An infrared emitter looks out through the rim of a toy quadcopter. It needs a holder that aims it and keeps its light from leaking sideways into nearby receivers. Distances run along the emitter's axis, outward from a plane 0.1 beyond the start of its bed, in mm.

- Emitter: 3.0 mm round body, flange 3.8 across and 1.0 thick, 5.2 long in all, two leads 2.54 apart at the back.
- Bed: a half-round trough of radius 2.85, open on top. A roof closes it 2.85 above the axis.
- A window in the roof, centred at 1.3, is 1.6 along the axis and 1.9 across.
- A post, 0.9 wide, stands in the trough from 0.5 to 1.5, below the axis. It backs up the emitter.
- The rim is 0.8 thick, has a 5.8 hole on the axis and its outer face is at 7.7. The rim is pushed down over the holder's end at assembly. A ramp inside its lower edge, 1.2 high, starts at 7.35 and leads to its inner face at 6.9.
- 400,000 a year.

Light must leave forwards only, so this is a tube of black PP. It is injection moulded along its bore, with two pins that meet in the grip. It is 5.6 mm outside, to lie in the trough with 0.05 mm to spare, and 7.5 mm long, so it ends just inside the rim's face.

The emitter goes in from behind until its flange meets a shoulder at 2.5 mm. A 2.95 mm bore grips the 3.0 mm body over 2 mm. The flange's back then lies at 1.5 mm, against the post, so a knock cannot push the emitter out. A slot 1.1 mm wide in the underside lets the post in.

The lens ends 0.8 mm behind the mouth, which flares to 4.2 mm so that it does not cut the beam. A key of 1.4 x 1.7 mm rises into the roof's window and stops the tube from sliding or turning. The front edge is bevelled from 7.2 mm on. The rim's lower edge, at 7.35 mm, lands on this bevel, and its ramp does the rest: the rim springs out by 0.6 mm and rides over the tube's end.

The part in FreeCAD (millimetres):

```python
"""Optic sleeve."""

import math

import FreeCAD as App
import Part
from FreeCAD import Vector

DRAFT = 0.6  # degrees, on the outside from the key's middle forwards
PLAY = 0.1  # between mouldings that nest
RIM_Z = 32.2
HOLDER_TOP = 35.8
LED_D = 3.0
LED_FLANGE_D = 3.8
LED_FLANGE_H = 1.0
SLEEVE_D = 5.6
SLEEVE_L = 7.5
SLEEVE_SEAT = 2.5
SLEEVE_MOUTH = 4.2
KEY_AT, KEY_L, KEY_W = 1.3, 1.4, 1.7  # middle, length and width of the key, which stands in the roof's window
STOP_W = 0.9
EMITTER_AT = SLEEVE_SEAT - LED_FLANGE_H


def lean(height, angle=DRAFT):
    """What the draft takes off over that height."""
    return height * math.tan(math.radians(angle))


def turned(points):
    """A profile of (radius, z) revolved about z."""
    outline = [Vector(x, 0, z) for x, z in points]
    profile = Part.Face(Part.makePolygon(outline + outline[:1]))
    return profile.revolve(Vector(0, 0, 0), Vector(0, 0, 1), 360)


def make_optic_sleeve():
    """Along z from its rear face, with -x up; the bore grips a T-1 emitter, 0.05 tight."""
    r, grip, flange = SLEEVE_D / 2, LED_D / 2 - 0.025, LED_FLANGE_D / 2 + 0.05
    sleeve = turned([
        (flange + 0.05, 0),
        (r - 0.03, 0),
        (r, KEY_AT),
        (r - lean(SLEEVE_L - KEY_AT), SLEEVE_L - 0.3),
        (r - 0.35, SLEEVE_L),
        (SLEEVE_MOUTH / 2, SLEEVE_L),
        (SLEEVE_MOUTH / 2 - 0.3, SLEEVE_SEAT + 2.4),
        (grip, SLEEVE_SEAT + 2.2),
        (grip, SLEEVE_SEAT + 0.2),
        (grip + 0.2, SLEEVE_SEAT),
        (flange, SLEEVE_SEAT),
    ])

    key_h = HOLDER_TOP - RIM_Z - r + 0.3
    key = Part.makeBox(key_h, KEY_W, KEY_L, Vector(-(r - 0.4) - key_h, -KEY_W / 2, KEY_AT - KEY_L / 2))
    sleeve = sleeve.fuse(key).removeSplitter()

    slot_w = STOP_W + 2 * PLAY
    slot = Part.makeBox(SLEEVE_D, slot_w, EMITTER_AT + PLAY, Vector(0, -slot_w / 2, 0))
    return sleeve.cut(slot).removeSplitter()


result = make_optic_sleeve()
Part.show(result)
```
